Background: four capacitor modules stand in a row in a drawer that slides into a vehicle. This part closes the inner end of the row and carries the plug that mates as the drawer goes home.

Requirements (mm from the middle of the lower edge):
- Modules: 168 wide, 106 high. M6 tie rods run through them at (±74, 13) and (±74, 93) and clamp the row.
- Drawer base: 6.35 thick, with countersunk holes for M5 x 16 screws from below at ±50.
- Plug: flange 90 x 34, with two M4 screws at (±38, 56) from the outer side.
- Room: the drawer's trough is 180 wide inside; 112 is free above the base, up to the lowest of the vehicle's cables that cross the drawer's path.
- Loads: 260 N from the row in a shock, and the push of the plug.
- Light enough for a drawer that is carried by hand.
- 100 a year.

Everything bolts to a flat face or to the lower edge, so this is a plate on end. The edge decides the thickness: an M5 thread in 9.53 mm leaves 2.3 mm on either side. The threads are 13 mm deep, and the screws use 16 - 6.35 = 9.65 mm of that.

I choose aluminium 6061. At 172 x 108 mm the wall weighs 9.53 x 172 x 108 x 2.7 / 10⁶ = 0.48 kg, a third of what steel would. It covers the modules' whole face and stays 4 mm clear of the trough on each side and of the cables above.

The tie rods pass through 6.6 mm holes near the corners. The plug's M4 threads go right through, so no nuts are needed between wall and module. Outline by laser, then drilling and tapping. The upper corners are rounded to 8 mm, and the piece is small enough to tumble.

CAD program (CadQuery, mm):

```python
"""End wall."""

import cadquery as cq

PLATE_6 = 6.35
PLATE_10 = 9.53
BASE_Z = 36
FLOOR_Z = BASE_Z + PLATE_6
WINDOW_R = 8
TROUGH_FOOT = (7.1, 20)
DRAWER_Z = FLOOR_Z + TROUGH_FOOT[1]
DRAWER_W = 172
STORE_Z = DRAWER_Z + PLATE_6
MODULE_SIZE = (80, 168, 106)
TIE_AT = (148, 80)
WALL_H = 108
PLUG_Z = 125
PITCH = {3: 0.5, 4: 0.7, 5: 0.8, 6: 1, 8: 1.25, 10: 1.5, 12: 1.75}
CLEAR = {3: 3.4, 4: 4.5, 5: 5.5, 6: 6.6, 8: 9, 10: 11, 12: 13.5}

WALL_BOLTS_Y = (-50, 50)
PLUG_BOLTS = [(side * 38, PLUG_Z - STORE_Z) for side in (1, -1)]


def tapped_feet(m, depth):
    """Blind holes up from the foot. Threads are plain, at the major diameter."""
    feet = cq.Workplane("XZ", origin=(0, 0, PLATE_10 / 2)).pushPoints([(y, 0) for y in WALL_BOLTS_Y])
    threads = feet.circle(m / 2).extrude(-depth)
    drilled = feet.circle((m - PITCH[m]) / 2).extrude(-(depth + 3 * PITCH[m]))
    return threads.union(drilled)


def make_end_wall():
    return (
        cq.Workplane("XY")
        .box(DRAWER_W, WALL_H, PLATE_10, centered=(True, False, False))
        .edges("|Z and >Y")
        .fillet(WINDOW_R)
        .cut(tapped_feet(5, 13))
        .faces(">Z")
        .workplane(origin=(0, 0, 0))
        .pushPoints(PLUG_BOLTS)
        .hole(4)
        .faces(">Z")
        .workplane(origin=(0, MODULE_SIZE[2] / 2, 0))
        .rarray(*TIE_AT, 2, 2)
        .hole(CLEAR[6])
    )


result = make_end_wall()
```
